The front of our robot needs a panel that carries its lamps and sensors. It fills a window about 702 × 451 mm in the nose, follows the body's given surface, and is bedded on a flange behind the edge.

Positions are from the midline (x), the ground (z) and the wheelbase's middle (forward); the last gives the panel's front face.
- Camera: z 930, 800 forward; snout 33 × 21; M3 at x ±27.
- Stereo camera: z 845, 843 forward; snout 147 × 24; M3 at ±80.
- Depth camera: z 736, 911 forward; snout 124 × 29; M3 at ±68.
- Radar cover from behind: 194 × 64, z 595.
- Two headlights: x ±271, z 646, 780 forward; 94 mm across, M22 neck.

The cameras mount from behind. The heaviest unit is 0.35 kg. Sun to 60 °C, rain. 60 a year, and the sensors may change.

At 60 a year, with sensors that may change, I vacuum-form the panel from 5 mm ABS and rout its windows: a moved window is then a new routing path. The outline stays 0.8 mm inside the window's nominal edge. Bare ABS turns brittle in the sun, so the sheet is ordered with a cap layer of ASA, which goes to the front.

The seats lie at different depths, so the two upper cameras sit in pockets, the depth camera on a raised pad and the lamps in round dishes. All of them must leave the tool along one direction. The dishes open at 12°, and the pockets' walls lean at least 5°. The pockets' rims are rounded to 9 mm and the pad runs out in 20 mm, so the sheet doesn't thin at a sharp edge there.

The lamps' dishes stretch the sheet most. It would thin further at a sharp edge between floor and wall, so that edge is rounded to 5 mm in front and 10 mm behind, which leaves 94 mm of flat floor. The dishes are up to about 120 mm deep, with some 2.5 times the surface of the sheet over their mouths: 5 / 2.5 = 2 mm of wall on average. So a plug pushes the sheet into them, and a 3 mm ABS disc, 88 mm across and with the neck's hole, is bonded on each floor under the lamp. It makes the floor up to 2 + 3 = 5 mm, which also brings the lamp back to its place.

The slots leave about 0.5 mm round each snout, and the radar's opening is 196 × 66 mm. Screws pass 3.4 mm holes, and the lamps' necks 22.3 mm ones.

Left open, the gaps round the snouts would let rain in, most of all at the depth camera, whose case is 29 mm high behind a 30 mm slot. So once the cameras are screwed on, each gap is filled from the front with neutral-cure silicone, which can be cut out again when a sensor changes.

The model below draws the wall 5 mm thick throughout. On the dishes' floors that is the sheet with its disc. The dishes' walls come out thinner than drawn, and there it is the back faces that hold, as they lie on the tool. The silicone isn't drawn.

The part in FreeCAD (millimetres):

```python
"""Face panel. x points to the robot's left, y rearward and z up, so what lies forward has a negative y."""

import math
import FreeCAD as App
import Part
from FreeCAD import Vector

WALL = 5  # formed ABS, with its cap layer of ASA to the front
FACE_GAP = 0.8
SKIN_ROWS = [(130, 425, -936, 740), (290, 421, -936, 746), (450, 416, -934, 750), (610, 410, -916, 750),
             (760, 401, -894, 748), (880, 391, -870, 738), (965, 363, -816, 698), (1023, 294, -714, 602),
             (1052, 185, -517, 410), (1062, 71, -247, 143), (1065, 0, -50, -50)]
SKIN_PLAN = [(0.2, 0), (0.58, 0), (0.88, 0.055), (0.985, 0.13), (1, 0.25), (1.01, 0.4), (1, 0.55), (1, 0.7),
             (1.005, 0.84), (1, 0.915), (0.89, 0.975), (0.58, 0.996), (0.2, 1)]
FACE_EDGE = [(0, 964), (150, 959), (250, 938), (303, 903), (329, 845), (344, 750), (351, 650), (347, 580),
             (322, 544), (260, 526), (140, 516), (0, 513)]  # x, z
LAMP_X, LAMP_Z, LAMP_FLOOR_Y, LAMP_D = 271, 646, -780, 94
CAMERA_Z, CAMERA_FLOOR_Y, CAMERA_SCREW_X = 930, -800, 27
STEREO_Z = 845
STEREO_FLOOR_Y = -843
STEREO_SCREW_X = 80
DEPTH_Z, DEPTH_FACE_Y, DEPTH_SCREW_X, PAD_BLEND = 736, -911, 68, 20
RADAR_Z = 595
RADAR_COVER = (196, 66)
PANEL_HOLE = 22.3  # IEC 60947-5-1 panel hole
SIDES = (1, -1)  # left, right


def cos(degrees):
    return math.cos(math.radians(degrees))


def tan(degrees):
    return math.tan(math.radians(degrees))


def both_sides(half):
    """Completes an outline of which the +x half is given."""
    return [*half, *[(-x, *rest) for x, *rest in reversed(half) if x]]


def shifted(path, distance):
    """An open path moved to its left."""
    points = [Vector(x, y, 0) for x, y in path]
    normals = [Vector(0, 0, 1).cross(b - a).normalize() for a, b in zip(points, points[1:])]
    mitres = [(a + b) * (1 / (1 + a.dot(b))) for a, b in zip(normals[:1] + normals, normals + normals[-1:])]
    moved = [p + m * distance for p, m in zip(points, mitres)]
    return [(p.x, p.y) for p in moved]


def prism(points, direction):
    """Extrudes the polygon through the points."""
    return Part.Face(Part.makePolygon(points + points[:1])).extrude(direction)


def holes(diameter, points):
    """Cylinders along Y through points (x, z)."""
    return [Part.makeCylinder(diameter / 2, 2400, Vector(x, -1200, z), Vector(0, 1, 0)) for x, z in points]


SKIN_RING = both_sides(SKIN_PLAN)


def blend(points, s, closed=False):
    """A point of the cubic B-spline over control points."""
    k = math.floor(s) if closed else min(max(math.floor(s), 0), len(points) - 4)
    f = s - k
    weights = ((1 - f) ** 3, 3 * f ** 3 - 6 * f * f + 4, -3 * f ** 3 + 3 * f * f + 3 * f + 1, f ** 3)
    return [sum(w * points[(k + j) % len(points)][i] for j, w in enumerate(weights)) / 6 for i in range(len(points[0]))]


def skin_point(around, up):
    z, half, front, rear = blend(SKIN_ROWS, up)
    x, y = blend(SKIN_RING, around, closed=True)
    return Vector(half * x, front + (rear - front) * y, z)


def skin_slopes(around, up):
    return ((skin_point(around + 0.01, up) - skin_point(around - 0.01, up)) * 50,
            (skin_point(around, up + 0.01) - skin_point(around, up - 0.01)) * 50)


def skin_normal(around, up):
    along, rising = skin_slopes(around, up)
    return along.cross(rising).normalize()


def on_skin(x, z, depth=0):
    """The point at (x, z) of the front, moved so far under the outer surface."""
    around, up = -1.5, 3
    for _ in range(12):
        p = skin_point(around, up)
        u, v = skin_slopes(around, up)
        area = u.x * v.z - u.z * v.x
        around += max(-0.6, min(0.6, ((x - p.x) * v.z - (z - p.z) * v.x) / area))
        up += max(-0.6, min(0.6, ((z - p.z) * u.x - (x - p.x) * u.z) / area))
    return skin_point(around, up) - skin_normal(around, up) * depth


def skin(depth=0):
    """The whole body as one solid, so far under its outer surface."""
    levels, count, sections = 2 * (len(SKIN_ROWS) - 3), 2 * len(SKIN_RING), []
    for level in range(levels + 1):
        places = [(11.5 + k / 2, level / 2) for k in range(count)]
        points = [skin_point(*p) - skin_normal(*p) * depth for p in places]
        if level in (0, levels):
            points = [Vector(p.x, p.y, points[0].z) for p in points]
        curve = Part.BSplineCurve()
        curve.interpolate(Points=points, PeriodicFlag=True, Parameters=[float(k) for k in range(count + 1)])
        sections.append(Part.Wire([curve.toShape()]))
    return Part.makeLoft(sections, True, False, False, 8)


def face_window(grow):
    """The face's outline, so much larger, as a prism along Y."""
    rim = [on_skin(x, z, WALL / 2) for x, z in both_sides(FACE_EDGE)]
    flat = [(p.x, p.z) for p in rim]
    rear = max(p.y for p in rim) + 40
    curve = Part.BSplineCurve()
    curve.interpolate(Points=[Vector(x, rear, z) for x, z in shifted(flat[-1:] + flat + flat[:1], grow)[1:-1]],
                      PeriodicFlag=True)
    return Part.Face(Part.Wire([curve.toShape()])).extrude(Vector(0, -260, 0))


def scoop(floor_y, mouth_y, floor, mouth, radius):
    """A drafted pocket or pad along Y; floor and mouth are (half width, bottom, top)."""
    side = [(floor_y, floor[1]), (floor_y, floor[2]), (mouth_y, mouth[2]), (mouth_y, mouth[1])]
    plan = both_sides([(floor[0], floor_y), (mouth[0], mouth_y)])
    pocket = prism([Vector(-200, y, z) for y, z in side], Vector(400, 0, 0))
    pocket = pocket.common(prism([Vector(x, y, 0) for x, y in plan], Vector(0, 0, 1100))).Solids[0]
    return pocket.makeFillet(radius, [e for e in pocket.Edges if e.BoundBox.YLength > 1]).Solids[0]


def front_openings(body):
    """The inner wires of the front of the skin."""
    front = max([f for f in body.Faces if isinstance(f.Surface, Part.BSplineSurface)], key=lambda f: f.Area)
    outer = front.OuterWire
    return [w for w in front.Wires if not w.isSame(outer)]


def edges_at(body, y):
    """The edges of the flat faces that lie square to Y at y."""
    return [e for f in body.Faces
            if isinstance(f.Surface, Part.Plane) and abs(f.Surface.Axis.y) > 0.99999 and abs(f.CenterOfMass.y - y) < 0.1
            for e in f.Edges]


def face_body(depth):
    """The front of the skin with its pockets and the depth camera's pad."""
    pad = scoop(DEPTH_FACE_Y, -875, (78, DEPTH_Z - 21, DEPTH_Z + 22), (128, DEPTH_Z - 44, DEPTH_Z + 68), 18)
    pockets = [scoop(CAMERA_FLOOR_Y, -880, (40, CAMERA_Z - 15, CAMERA_Z + 14), (76, CAMERA_Z - 44, CAMERA_Z + 22), 8),
               scoop(STEREO_FLOOR_Y, -900, (87, STEREO_Z - 16, STEREO_Z + 17), (108, STEREO_Z - 42, STEREO_Z + 24), 12)]
    if depth:
        pad = pad.makeOffsetShape(-depth, 1e-4, inter=True)
        pockets = [pocket.makeOffsetShape(depth, 1e-4, inter=True) for pocket in pockets]
    body = Part.makeBox(780, 210, 520, Vector(-390, -960, 480)).common(skin(depth))
    body = body.fuse(pad)
    for pocket in pockets:
        body = body.cut(pocket)
    floor = LAMP_D / 2 + 4 + depth * (1 / cos(12) - tan(12))
    forward = App.Rotation(Vector(0, 0, 1), Vector(-1, 0, 0), Vector(0, -1, 0), "ZXY")
    for s in SIDES:
        dish = Part.makeCone(floor, floor + 160 * tan(12), 160)
        dish.Placement = App.Placement(Vector(s * LAMP_X, LAMP_FLOOR_Y + depth, LAMP_Z), forward)
        body = body.cut(dish)
    rims = [e for w in front_openings(body) if abs(w.BoundBox.Center.z - DEPTH_Z) > 40 for e in w.Edges]
    crest = edges_at(body, DEPTH_FACE_Y + depth)
    body = body.makeFillet(WALL + 4 - depth, rims + crest)
    foot = [e for w in front_openings(body) if abs(w.BoundBox.Center.z - DEPTH_Z) < 40 for e in w.Edges]
    body = body.makeFillet(PAD_BLEND + depth, foot)
    # The floors of the lamps' dishes, each of which is the formed sheet and a bonded disc
    return body.makeFillet(WALL + depth, edges_at(body, LAMP_FLOOR_Y + depth))


FACE_SLOTS = [(34, 22, CAMERA_Z), (148, 25, STEREO_Z), (125, 30, DEPTH_Z), (*RADAR_COVER, RADAR_Z)]
FACE_SCREWS = [(s * x, z) for x, z in ((CAMERA_SCREW_X, CAMERA_Z), (STEREO_SCREW_X, STEREO_Z),
                                       (DEPTH_SCREW_X, DEPTH_Z)) for s in SIDES]


def face_slots():
    slots = []
    for width, height, z in FACE_SLOTS:
        slot = Part.makeBox(width, 200, height, Vector(-width / 2, -960, z - height / 2))
        slots.append(slot.makeFillet(height / 2 - 0.5, [e for e in slot.Edges if e.BoundBox.YLength > 100]))
    return slots


panel = face_window(-FACE_GAP).common(face_body(0))
panel = panel.cut(face_body(WALL))
for slot in face_slots():
    panel = panel.cut(slot)
for hole in holes(PANEL_HOLE, [(s * LAMP_X, LAMP_Z) for s in SIDES]) + holes(3.4, FACE_SCREWS):
    panel = panel.cut(hole)

result = panel
Part.show(result)
```
